The control aerial of our drone has to stand well above the tail, clear of battery and wiring. We need the post that carries it.

The post stands upright on a 1.6 mm plate, 9 mm from the plate's rear edge. A radio receiver begins 20 mm ahead of its axis. An M2.5 x 5 screw comes up through the plate on that axis. At the top, the aerial's hub, 3 mm thick and 12 mm long, lies alongside and is held by a 3 mm wide cable tie. The top of the hub must be 70 to 80 mm above the plate. The aerial weighs 6 g.

Flight loads are slight, but people catch the aerial when they pack the craft: take 5 N sideways at the top. One per craft, 3,000 a year.

The 5 N from careless packing sizes this post. I make it 74 mm high, from aluminium 6061-T6 bar.

The upper part is 4 mm in diameter, slim enough for hub and tie to lie close. It is worked hardest at its lower end, 30 mm above the plate: 5 N x 44 mm / 6.3 mm³ = 35 MPa, far below the alloy's yield. From there the post widens to a 7 mm foot, 8 mm high.

The foot's width matters for the single screw. The post tips about the foot's edge, so the screw holds 5 x 74 / 3.5 = 106 N, and a slimmer foot would raise that. The M2.5 thread is 5.5 mm deep, for a screw that reaches in 3.4 mm.

So slim a post bends away from the tool, so it is turned from the top in three lengths, each close to the collet. The top edge has a 0.3 mm chamfer. The post is left bare.

CAD program (CadQuery, mm):

```python
"""Aerial post."""

import math
import cadquery as cq

BREAK = 0.3  # chamfer on the top edge
PITCH = {2: 0.4, 2.5: 0.45, 3: 0.5, 5: 0.8}  # ISO metric coarse threads
AERIAL_POST_D = 4
AERIAL_POST_H = 74
AERIAL_FOOT_D, AERIAL_FOOT_H, AERIAL_TAPER_Z, AERIAL_THREAD, AERIAL_DRILL = 7, 8, 30, 5.5, 7.5


def tan(angle):
    return math.tan(math.radians(angle))


def revolved(corners):
    return cq.Workplane("XZ").polyline(corners).close().revolve(360, (0, 0), (0, 1))


def drilled(d, depth, thread=0, thread_depth=0):
    """A blind hole from z = 0 upward, with the drill's point and a thread at its major diameter."""
    mouth = [(thread / 2, 0), (thread / 2, thread_depth), (d / 2, thread_depth)] if thread else [(d / 2, 0)]
    return revolved([(0, 0), *mouth, (d / 2, depth), (0, depth + d / 2 / tan(59))])


def tapped(thread, thread_depth, depth):
    return drilled(thread - PITCH[thread], depth, thread, thread_depth)


foot, r = AERIAL_FOOT_D / 2, AERIAL_POST_D / 2
post = (
    revolved([(0, 0), (foot, 0), (foot, AERIAL_FOOT_H), (r, AERIAL_TAPER_Z), (r, AERIAL_POST_H), (0, AERIAL_POST_H)])
    .faces(">Z")
    .edges()
    .chamfer(BREAK)
    .cut(tapped(2.5, AERIAL_THREAD, AERIAL_DRILL))
)

result = post
```
